We need a small bracket plate on top of the left arm's yoke. It carries an upright post that turns an angle sensor above the elbow motor, and the arm's hoses are tied to that post.

Datum: the shoulder's axis and the yoke's top face, x along the arm.

The yoke's top spans x = 40 to 48 and y = ±17, with M4 threads 10 mm deep at (44, ±9). The post is 8 mm across, has an M4 thread in its foot, and stands at (55, 30). A motor 102 mm across hangs on the axis with its lower face at z = 12.5. During assembly its pulley, 46 mm across, must pass down through your plate's level. The arm swings 60° either way, and a wall stands 60 mm behind the axis.

Forces are only those of hoses and sensor. Three a year.

The motor hangs only 12.5 mm above the yoke, and the two yoke screws lie under it. An 8 mm plate leaves 4.5 mm. Cap heads 4 mm high would take nearly all of that, so these screws are countersunk flush.

A flat profile with a few holes suits laser cutting from 6061-T6, then drilling in a jig. A 50 mm bay on the axis lets the 46 mm pulley through with 2 mm all round. The bay is open at the back, where the outline runs closer to the axis than its radius.

The post's hole at (55, 30) has at least 4 mm of metal round it, and its screw comes from below. The other end of the plate runs round to about (4, -62). That corner is 62 mm from the axis, but at full swing it comes no nearer than 8 mm to the rear wall. All corners are rounded to 5 mm.

The model, in CadQuery:

```python
"""Left wing. Carries the lever post; the elbow motor's pulley goes down through its bay."""

import cadquery as cq

WEB_X = 48
WEB_T = 8
WING_T = 8
WING_POST = (55, 30)
WING_BAY = 50
CLEARANCE = {2.5: 2.9, 3: 3.4, 4: 4.5, 5: 5.5, 6: 6.6}
BOTH = (1, -1)


def sink(m):
    """Countersink diameter for ISO 10642 heads of size m."""
    return round(2.24 * m, 2)


WEB_SCREWS = [(WEB_X - WEB_T / 2, s * 9) for s in BOTH]
WING_OUTLINE = [(-17, 12), (-10, -52), (4, -62), (52, -16), (64, 24), (58, 40)]

# The bay's seam faces -x, where the bay is open.
bay = (
    cq.Workplane("XY")
    .circle(WING_BAY / 2)
    .extrude(WING_T)
    .rotate((0, 0, 0), (0, 0, 1), 180)
)

wing = (
    cq.Workplane("XY")
    .polyline(WING_OUTLINE)
    .close()
    .extrude(WING_T)
    .cut(bay)
    .edges("|Z")
    .fillet(5)
)

wing = (
    wing.faces(">Z")
    .workplane(origin=(0, 0, 0))
    .pushPoints(WEB_SCREWS)
    .cskHole(CLEARANCE[4], sink(4), 90)
    .pushPoints([WING_POST])
    .hole(CLEARANCE[4])
)

result = wing
```
